This lid plate closes the hole in a carrier's deck through which the drive unit is lifted. Datum: swivel axis and deck surface, x rearward.

The hole joins a 660 mm circle, a slot from x = -369 to 349 and y = ±167, and one from x = -260 to 140 and y = ±386 (R25 corners).

The plate is welded on skirts: 37 high in front, straight sides at y = ±395, and a 6.35 thick ring at the rear, 410 in outer radius. Sleeves with a 15 mm bore stand under it at (-324, ±192) and (-88, ±370). M8 deck threads lie at (302, ±240) and (362, 0).

An encoder stands 25 high between x = -140 and -76, with cables round it. From x = 40 on, the load may overhang 15.9 above the deck. Nobody stands on the lid. 30 a year.

Two heights pull against each other: 25 mm of encoder in front, and a load at 15.9 behind. So the sheet lies 37 above the deck in front, starts down at x = -62, just behind the encoder, and reaches the rear ring at x = 22 on a 20° ramp. With 3 mm sheet the rear surface is 9.4 high. M8 button heads add 4.4, which still passes under the load.

A radius of 410, cut straight at y = ±395, covers all of the hole but its two front corners, which reach further out. Two ears cover those with about 14 mm to spare.

S235 sheet is laser-cut flat and gets two bends with a 4 mm inner radius. The four 15 mm holes match the sleeves, so screw heads sink below the surface; the rear three are 9 mm.

The model, in OpenSCAD:

```openscad
// Cover top.

$fn = 96;

FRAME_T = 6.35;
SHEET_T = 3.04;
CLEAR_M8 = 9;
SIDES = [-1, 1];  // near and far; x runs to the rear
WIDTH = 1340;
COVER_R = 410;
COVER_Y = 395;
RIM_H = 37;
RAMP_X = -62;
RAMP = 20;
COVER_BEND = 4;
RAMP_END = RAMP_X + (RIM_H - FRAME_T) / tan(RAMP);
EAR = [[-316, 261], [-355, 315], [-195, 444], [-138, COVER_Y]];
SLEEVE_BORE = 15;
COVER_WELLS = [for (s = SIDES) [-324, s * 192]];
COVER_LEGS = [for (s = SIDES) [-88, s * 370]];
COVER_SCREWS = [[302, -240], [362, 0], [302, 240]];

module holes(points, d) {
    for (p = points) translate(p) circle(d = d);
}

// Rounds the outer corners.
module round_outer(r) {
    offset(r = r) offset(delta = -r) children();
}

// Rounds the inner corners.
module round_inner(r) {
    offset(r = -r) offset(delta = r) children();
}

// The section of a bent sheet: t thick on top of the child's outline, with inner radius r.
module bent(t, r) {
    difference() {
        offset(r = t) round_inner(r + t) round_outer(r) children();
        round_inner(r + t) round_outer(r) children();
    }
}

// The space under the sheet, deep and long enough to leave only its top in the cover.
module underside() {
    polygon([
        [-2 * COVER_R, -RIM_H],
        [-2 * COVER_R, RIM_H],
        [RAMP_X, RIM_H],
        [RAMP_END, FRAME_T],
        [2 * COVER_R, FRAME_T],
        [2 * COVER_R, -RIM_H]
    ]);
}

// An ear with its two tips rounded; its front side runs on into the disc.
module ear() {
    round_outer(COVER_BEND + SHEET_T)
        polygon([[0, 0], [0, COVER_Y], EAR[3], EAR[2], EAR[1], 2 * EAR[0] - EAR[1]]);
}

module outline() {
    difference() {
        union() {
            intersection() {
                circle(COVER_R, $fn = 720);
                square([2 * COVER_R, 2 * COVER_Y], center = true);
            }
            ear();
            mirror([0, 1]) ear();
        }
        holes(concat(COVER_WELLS, COVER_LEGS), SLEEVE_BORE);
        holes(COVER_SCREWS, CLEAR_M8);
    }
}

module top() {
    intersection() {
        rotate([90, 0, 0])
            linear_extrude(WIDTH, center = true)
                bent(SHEET_T, COVER_BEND) underside();
        linear_extrude(2 * RIM_H) outline();
    }
}

top();
```
